The neck joins a fan's head to its column: the head tilts with it and swivels on it. Take the tilt bolt's axis as zero and the support's flat face as the side datum; the neck lies beside that face.

- Support: M6 bolt ending 27 mm from the face, with washers and a wing nut needing 10 mm. A ring of 40 teeth, 1 mm high with 30° flanks, at radius 15.2 to 17.6 mm. Two lugs, straight above and below the bolt, 40° wide, 3 mm high, at radius 9.5 to 13.5 mm. Travel must end at 9° down and 27° up.
- Swivel stud: vertical, 10 mm, 38 mm ahead, in the plane of the face. It ends 6 mm up, and its thrust washer rests at 38 mm. A groove 4 mm wide and 6.4 mm across is centred at 12 mm. The stud must turn but not lift out.
- Link: 1.5 mm thick with a 6.2 mm hole, lying at 32.5 mm, pivoting 19.9 mm out from the face and 28.7 mm ahead.

Loads: 2.3 N·m at the bolt, 100 N from the link. 200,000 a year.

Teeth, bearing and link pin have to keep their places under load, so I mould them as one piece in PA6 with 30% glass. It is 13 mm thick at the bolt and parted on the toothed face. From the other side it is hollowed to a 3 mm web with a 2.6 mm rim, which keeps the walls even.

Forty grooves match the support's teeth: 2.3 N·m at 16.4 mm radius is 140 N, or 3.5 N a tooth. Two slots, 36° longer than the lugs, set the ends of the tilt.

The stud turns in a 10.2 mm bore inside a 17.5 mm post. A screw crosses the groove 5 mm from the stud's axis, so its shank blocks the stud from lifting and still lets it turn. Its thread bites only beyond the stud.

The link runs on a 6 mm pin on a 9 mm boss. With 100 N acting 5 mm above the arm, the boss sees about 7 MPa.

The model, in FreeCAD:

```python
"""Neck."""

import FreeCAD as App
import Part
from FreeCAD import Vector
from math import acos, asin, atan2, cos, degrees, hypot, radians, sin, sqrt, tan

DRAFT = 0.6
PILOT = 2.4  # for 2.9 tapping screws
EAR_R = 18
NECK_W = 26
TILT_DOWN = 9
TILT_UP = 27
TILT_STEP, TOOTH_R, TOOTH_H = 9, (15.2, 17.6), 1
SWIVEL_AHEAD, MOTOR_UP, ARM_TOP, LUG_R, LUG_ANGLE = 38, 92, 28, (9.5, 13.5), 40
SHAFT_D = 8
STUD_D = 10
STUD_SEAT = -52
STUD_GROOVE = -80
STUD_SCREW = (-7, STUD_D / 2)  # its head's seat; it crosses the stud's groove at a tangent
MODULE = 0.8
WHEEL_TEETH = 44
PINION_TEETH = 12
GEAR_TEETH = 54
WHEEL_AT = (SHAFT_D / 2 - MODULE + MODULE * WHEEL_TEETH / 2, 43)
CRANK_AT = (-5, WHEEL_AT[1] + sqrt((MODULE * (PINION_TEETH + GEAR_TEETH) / 2) ** 2 - (WHEEL_AT[0] + 5) ** 2))
CRANK_R = 15
ROCKER_R = 22
LINK_T = 1.5
LINK_Z = -59.5
LINK_HOLE = 6.2
HALF_SWEEP = degrees(asin(CRANK_R / ROCKER_R))
ROCKER_ANGLE = degrees(atan2(CRANK_AT[1], CRANK_AT[0]) - acos(ROCKER_R * cos(radians(HALF_SWEEP)) / hypot(*CRANK_AT)))

SLOPE = tan(radians(DRAFT))
ORIGIN, X_AXIS = Vector(0, 0, 0), Vector(1, 0, 0)


def polar(r, angle, about=(0, 0)):
    return about[0] + r * cos(radians(angle)), about[1] + r * sin(radians(angle))


def pin(d, start, end, draft=0):
    """A round pin, d across at start, that narrows toward end."""
    way = Vector(*end) - Vector(*start)
    if draft:
        return Part.makeCone(d / 2, d / 2 - way.Length * tan(radians(draft)), way.Length, Vector(*start), way)
    return Part.makeCylinder(d / 2, way.Length, Vector(*start), way)


def pilot(start, end):
    return pin(PILOT, start, end, DRAFT)


def prism(points, way):
    """A flat outline, extruded."""
    points = [Vector(*p) for p in points]
    return Part.Face(Part.makePolygon(points + points[:1])).extrude(Vector(*way))


def sideways(wire, x0, x1):
    """The side view (Y, Z), drawn from x0 to x1, narrowing by the draft."""
    end = wire.makeOffset2D(-abs(x1 - x0) * SLOPE, 2)
    return Part.makeLoft([wire.translated(Vector(x0, 0, 0)), end.translated(Vector(x1, 0, 0))], True)


def side_rect(ys, zs):
    """A rectangle between limits in the side view."""
    corners = [(ys[0], zs[0]), (ys[1], zs[0]), (ys[1], zs[1]), (ys[0], zs[1]), (ys[0], zs[0])]
    return Part.makePolygon([Vector(0, *c) for c in corners])


def side_view(top):
    """The neck's outline in the side view, its front slope carried on to the given top."""
    start, middle, end = (Vector(0, *polar(EAR_R, a)) for a in (-135, -42.5, 50))
    corner = end.y * (ARM_TOP - top) / (ARM_TOP - end.z)
    lines = Part.makePolygon([end, Vector(0, corner, top), Vector(0, y, top), Vector(0, y, foot), start])
    return Part.Wire([Part.Arc(start, middle, end).toShape()] + lines.Edges)


def tilt_lug(play=0, down=0, up=0):
    """One of the support's two lugs; with play and the tilt's range, the neck's slot that stops it."""
    r0, r1 = LUG_R[0] - play, LUG_R[1] + play
    points = [Vector(0, r0, 0), Vector(3, r0, 0), Vector(3, r1, 0), Vector(0, r1, 0), Vector(0, r0, 0)]
    lug = Part.Face(Part.makePolygon(points)).revolve(ORIGIN, X_AXIS, LUG_ANGLE + down + up)
    return lug.rotated(ORIGIN, X_AXIS, 90 - LUG_ANGLE / 2 - down)


def tilt_teeth(deeper=0):
    """The support's ring of face teeth; deeper, the neck's grooves for them."""
    top, half = TOOTH_H + deeper, lambda x: 0.85 - x * tan(radians(30))
    r = TOOTH_R[0] - 2 * deeper
    tooth = prism(
        [(0, r, -half(0)), (0, r, half(0)), (top, r, half(top)), (top, r, -half(top))],
        (0, TOOTH_R[1] - TOOTH_R[0] + 6 * deeper, 0),
    )
    return [tooth.rotated(ORIGIN, X_AXIS, a) for a in range(0, 360, TILT_STEP)]


w, y = NECK_W / 2, -SWIVEL_AHEAD
foot, seat, link, groove = (MOTOR_UP + z for z in (STUD_GROOVE - 7, STUD_SEAT - 2, LINK_Z, STUD_GROOVE))
px, py = polar(ROCKER_R, ROCKER_ANGLE, (0, y))
across = lambda x: (x, y + STUD_SCREW[1], groove)

neck = sideways(side_view(ARM_TOP + 2), 0, w)
neck = neck.cut(sideways(side_view(ARM_TOP).makeOffset2D(-2.6, 2), w, 3))

# The arm, trimmed together with the neck to one drafted top
neck = neck.fuse(sideways(side_rect((py - 6, py + 6), (ARM_TOP - 3.5, ARM_TOP + 1)), 0, px + 5))
x0, x1 = -1, px + 10
neck = neck.cut(
    prism(
        [
            (x0, y - 10, ARM_TOP - x0 * SLOPE),
            (x1, y - 10, ARM_TOP - x1 * SLOPE),
            (x1, y - 10, ARM_TOP + 5),
            (x0, y - 10, ARM_TOP + 5),
        ],
        (0, SWIVEL_AHEAD + 30, 0),
    )
)

# The stud's post, its foot drafted to both sides
post = pin(17.5, (0, y, foot), (0, y, seat), DRAFT)
rise = w * SLOPE
neck = neck.fuse(
    post.common(
        prism(
            [
                (-w, y - 10, foot + rise),
                (0, y - 10, foot),
                (w, y - 10, foot + rise),
                (w, y - 10, seat + 1),
                (-w, y - 10, seat + 1),
            ],
            (0, 20, 0),
        )
    )
)

# Bosses for the tilt's screw and the stud's screw
neck = neck.fuse(pin(13, (3, 0, 0), (w, 0, 0), 1))
for x in (STUD_SCREW[0], w):
    neck = neck.fuse(pin(7, across(0), across(x), DRAFT))

# The link's pivot
neck = neck.fuse(pin(9, (px, py, ARM_TOP - 1), (px, py, link), DRAFT))
neck = neck.fuse(pin(LINK_HOLE - 0.2, (px, py, link), (px, py, link + LINK_T + 0.3)))

# Holes
for hole in (
    pin(STUD_D + 0.2, (0, y, 0), (0, y, seat)),
    pilot((px, py, link + 3), (px, py, ARM_TOP - 2.5)),
    pin(6.6, (w, 0, 0), (0, 0, 0), 0.8),
    pin(6, across(STUD_SCREW[0]), across(-w)),
    pin(3, across(5.5), across(-w), -DRAFT),
    pilot(across(w), across(5.5)),  # the screw's thread bites beyond the stud
):
    neck = neck.cut(hole)

# Slots and grooves for the tilt
lug = tilt_lug(0.3, TILT_DOWN, TILT_UP)
neck = neck.cut(lug).cut(lug.rotated(ORIGIN, X_AXIS, 180)).cut(Part.makeCompound(tilt_teeth(0.15)))

result = neck.removeSplitter()
Part.show(result)
```
